Beside a robot's elbow, the air line and the bus cable come out of the arm's harness and go on to the tool. This part holds their connectors and the start of the outer conduit.

- Datum: midway between two M8 threads, 32 apart in a level row, on a cast pad 62 wide and 38 high.
- Air connector, M16 thread: 120 behind the datum, 155 below.
- Bus connector, M16 thread: 120 behind, 220 below.
- Two conduit holders with M6 threads, screwed on from the back: 3 behind and 155 below; 10 ahead and 95 below.
- All of them face sideways, in one plane with the pad.
- A hose that catches may pull with 100 N at any of these, in any direction.
- Needed: 500 a year.

All the fittings lie in the pad's own plane, so a flat plate does the job with no bend. It is laser-cut from S235 with every hole in it, then painted.

The shape is an L. A strip about 60 wide hangs from the two M8 screws, and below it the plate spreads backward to reach both connectors.

The worst pull is 100 N sideways at the bus connector, 201 mm below the pad's lower edge. That bends a strip 61 wide and 4 thick to about 123 MPa, and twists it to about 37 MPa in shear. S235 takes both.

The two connectors have 16.2 mm holes, clamped by their nuts. They are 65 apart, which leaves room for a spanner between 20 mm nuts. The conduit holders get 6.6 mm holes for M6 screws from behind. The outer corners are rounded to 6 mm, since people work close to the elbow.

CAD program (CadQuery, mm):

```python
"""Elbow bracket, drawn from the elbow's axis: x is ahead, y up, and z = 0 lies on the pad. The datum between the M8 threads is at (-165, 200)."""

import cadquery as cq

ELBOW_OFFSET = 200
CLEAR = {6: 6.6, 8: 9}  # ISO 273

BRACKET_SCREWS = [(-165 - 16, ELBOW_OFFSET), (-165 + 16, ELBOW_OFFSET)]
BRACKET_THICK, BRACKET_AIR, BRACKET_BUS, BRACKET_HOLDERS = 4, (-285, 45), (-285, -20), [(-168, 45), (-155, 105)]

corners = [(-325, -68), (-125, -82), (-135, 225), (-195, 225), (-195, 80), (-322, 80)]
upright = cq.selectors.ParallelDirSelector(cq.Vector(0, 0, 1))
inner_corner = cq.selectors.NearestToPointSelector((-195, 80, BRACKET_THICK / 2))

result = (
    cq.Workplane("XY")
    .polyline(corners)
    .close()
    .extrude(BRACKET_THICK)
    .edges(upright - inner_corner)
    .fillet(6)
    .edges(inner_corner)
    .fillet(10)
    .faces(">Z")
    .workplane(origin=(0, 0, 0))
    .pushPoints(BRACKET_SCREWS)
    .hole(CLEAR[8])
    .pushPoints(BRACKET_HOLDERS)
    .hole(CLEAR[6])
    .pushPoints([BRACKET_AIR, BRACKET_BUS])
    .hole(16.2)
)
```
